A double gear in a robot's drive is made as two halves, and yours is the large upper one. It takes 7.3 N m from an idler and must pass it to the lower half without slipping.

Heights count from the lower half's top face, on which yours rests. From that face a round stub stands up, 22.04 mm across and 11 mm long, with a 17 mm bore. Your teeth run from 14.5 to 24 mm: 50 teeth, module 1.25, 20°, meshing with an equal gear at 62.5 mm centres. A 15 × 24 × 5 ball bearing sits in your half, its top face at 17.5 mm, put in from above; its outer ring turns with the gear.

Another gear's teeth pass 25.9 mm from the axis up to 11.3 mm height, and a plate lies at 27.1 mm. Greased, not sealed. 1,000 a year.

The joint between the halves sets the material. A neck 29 mm across leaves only 3.5 mm of wall round the 22.00 mm bore. In steel, the 0.04 mm of interference should hold at least 31 N m by estimate, against 7.3; a proof test must confirm it. Aluminium, a third as stiff, would grip far less.

The neck also passes the neighbouring gear with 11 mm to spare. Above it the wheel widens to 65 mm over the teeth, which a hob cuts freely, since nothing larger stands beside them.

The tooth force is 7.3 / 0.03125 = 233 N, about 48 MPa at the root over a 9.5 mm face. 16MnCr5 is case-hardened for wear, then the bore and the bearing seat are ground.

The web is 3 mm thick, with the top side recessed to a 55 mm diameter to save weight. The bearing is pressed into a seat from 12.5 to 17.5 mm, and a ledge below stops it.

The model, in CadQuery:

```python
"""Double gear wheel. Z = 0 is the lower half's underside, so heights here are 9.5 mm more than those counted from its top face."""

import math
import cadquery as cq

BREAK = 0.4  # chamfer on the outer edges, the rim and the bearing seat's mouth


def polar(r, angle, about=(0, 0)):
    return about[0] + r * math.cos(math.radians(angle)), about[1] + r * math.sin(math.radians(angle))


def heading(a, b):
    return math.degrees(math.atan2(b[1] - a[1], b[0] - a[0]))


def housing(bearing):
    """The diameter of the seat that a bearing is pressed into, N7."""
    return bearing[1] - 0.012


B6802 = (15, 24, 5, 17.9, 21.8)
MODULE, PRESSURE, BACKLASH, FACE = 1.25, 20, 0.1, 9.5
BIG_TEETH = 50
LOWER_GEAR_Z = 111
TOP_GEAR_Z = 135
COLLAR_Z = 138
NECK_D = 29
TOP_RIM_D = 55
STUB_D = 22


def broken(points):
    """A turned profile (r, z); a third number chamfers that corner."""
    out = []
    for k, p in enumerate(points):
        sides = (points[k - 1], points[(k + 1) % len(points)])
        out += [polar(p[2], heading(p, q), p) for q in sides] if len(p) > 2 else [p]
    return out


def half_tooth(teeth, r):
    """Half the angle of an involute tooth at radius r, in degrees."""
    pitch_r, angle = MODULE * teeth / 2, math.radians(PRESSURE)
    at = math.acos(min(pitch_r * math.cos(angle) / r, 1))
    thick = MODULE * math.pi / 2 - BACKLASH
    return math.degrees(thick / (2 * pitch_r) + math.tan(angle) - angle - math.tan(at) + at)


def tip_r(teeth):
    return MODULE * (teeth / 2 + 1)


def spur(workplane, teeth):
    """An involute gear's outline, with a tooth on +X."""
    pitch_r, step = MODULE * teeth / 2, 360 / teeth
    root, foot, tip = pitch_r - 1.25 * MODULE, pitch_r - MODULE, tip_r(teeth)
    middle = (foot + tip) / 2

    def on(r, side, turn=0):
        return polar(r, turn + side * half_tooth(teeth, r))

    outline = workplane.moveTo(*on(foot, -1))
    for k in range(teeth):
        turn = k * step
        outline = (
            outline
            .threePointArc(on(middle, -1, turn), on(tip, -1, turn))
            .threePointArc(polar(tip, turn), on(tip, 1, turn))
            .threePointArc(on(middle, 1, turn), on(foot, 1, turn))
            .threePointArc(polar(root, turn + step / 2), on(foot, -1, turn + step))
        )
    return outline.close()


TOP_RISE = TOP_GEAR_Z - LOWER_GEAR_Z
TOP_SEAT = COLLAR_Z - B6802[2] - LOWER_GEAR_Z


def double_wheel_profile():
    seat, bore, web = housing(B6802) / 2, STUB_D / 2, COLLAR_Z - LOWER_GEAR_Z
    return [(bore, FACE, 0.8), (NECK_D / 2, FACE, BREAK), (NECK_D / 2, TOP_RISE, 1), (tip_r(BIG_TEETH), TOP_RISE, BREAK), (tip_r(BIG_TEETH), TOP_RISE + FACE, BREAK),
            (TOP_RIM_D / 2, TOP_RISE + FACE, BREAK), (TOP_RIM_D / 2, web, 1), (seat, web, BREAK), (seat, TOP_SEAT), (bore, TOP_SEAT)]


gear = (
    cq.Workplane("XZ")
    .polyline(broken(double_wheel_profile()))
    .close()
    .revolve(360, (0, 0, 0), (0, 1, 0))
)

waste = spur(
    cq.Workplane("XY", origin=(0, 0, TOP_RISE)).circle(tip_r(BIG_TEETH) + 1), BIG_TEETH
).extrude(FACE)

result = gear.cut(waste)
```
